To keep the lower of two tubes on a pool cleaner turned down, at least 145 g is needed in a closed pocket beside that tube. Measured from the tube's axis, the pocket begins 10.5 mm out, is bounded inside by a 24 mm radius about the axis and outside by a 27.8 mm radius about a point 19.5 mm out, whose sides run on almost straight towards the tube; it is 19.5 mm high, narrows by 0.2 mm a side towards its closed end, and has three 0.54 mm pips on its lid that press the part home. The cleaner jerks several times a second, the pocket should stay dry but may leak chlorinated water one day, and 20,000 pieces a year are wanted.

The pocket decides the density. A crescent that fills it with 0.5 mm of play has about 1,215 mm² of section and, at 19.2 mm high, 23.3 cm³. For 145 g that needs at least 6.2 g/cm³, which plastics filled with minerals or iron do not reach. Plain iron would reach it but would rust and swell if the pocket leaked.

Stainless powder, pressed and sintered to 6.8 g/cm³, gives 159 g. The shape suits a press: one constant section, flat ends and no holes, so it needs no machining.

The two horns beside the tube end about 6 mm wide, with their corners rounded to about 1.8 mm. The 0.5 mm of play shrinks to just under 0.3 mm at the pocket's closed end, about 0.55 mm in all across the weight's 55 mm. Sintering can vary that width by 0.1 mm either way and moulding the pocket by at least as much; 0.3 mm of play would leave only 0.15 mm in all there, and some weights would jam before they are home. The 19.2 mm height lets the lid's pips press by 0.24 mm, and their tips crush by that much as the lid is welded on. A sintered height varies by about 0.1 mm either way, so a short weight is still pressed by 0.14 mm; at 19 mm high the pips would press by only 0.04 mm, and short weights would rattle.

CAD program (CadQuery, mm):

```python
"""Pilot weight. The origin is midway between the two tubes, with x towards the lower one, whose axis is at x = TUBE_X; z runs from the lid's side to the pocket's closed end."""

import math
import cadquery as cq

WALL = 2.5
TUBE_X = 25.5
COLLAR_H = 24
BAND_WALL = 2.2
COLLAR_PLAN = [(-TUBE_X, 24), (2, 32), (45, 30)]  # centres and radii
POCKET_R, POCKET_X = 24, 36
LID_T = 2
WEIGHT_Z, WEIGHT_PLAY = (LID_T + 0.3, COLLAR_H - WALL), 0.5  # the lid's pips stay 0.54 mm high and press it by 0.24 mm; the pocket's draft takes 0.2 mm of the play


def pocket_plan(inset):
    """The crescent under the lower tube that holds the weight."""
    (xa, ra), (xb, rb) = COLLAR_PLAN[1:]
    turn = math.acos((ra - rb) / (xb - xa))  # where the tangent meets the circles
    outer_r = rb - BAND_WALL - inset
    inner_r = POCKET_R + inset
    x = POCKET_X + inset
    y_inner = math.sqrt(inner_r**2 - (x - TUBE_X) ** 2)
    y_outer = (outer_r - (x - xb) * math.cos(turn)) / math.sin(turn)
    tangent_x, tangent_y = xb + outer_r * math.cos(turn), outer_r * math.sin(turn)
    return (
        cq.Workplane("XY")
        .moveTo(x, y_inner)
        .lineTo(x, y_outer)
        .lineTo(tangent_x, tangent_y)
        .threePointArc((xb + outer_r, 0), (tangent_x, -tangent_y))
        .lineTo(x, -y_outer)
        .lineTo(x, -y_inner)
        .threePointArc((TUBE_X + inner_r, 0), (x, y_inner))
        .close()
    )


# A crescent that keeps the lower tube down
weight = (
    pocket_plan(WEIGHT_PLAY)
    .extrude(WEIGHT_Z[1] - WEIGHT_Z[0])
    .edges("|Z")
    .edges("<X")
    .fillet(2 - WEIGHT_PLAY / 2)
)

result = weight
```
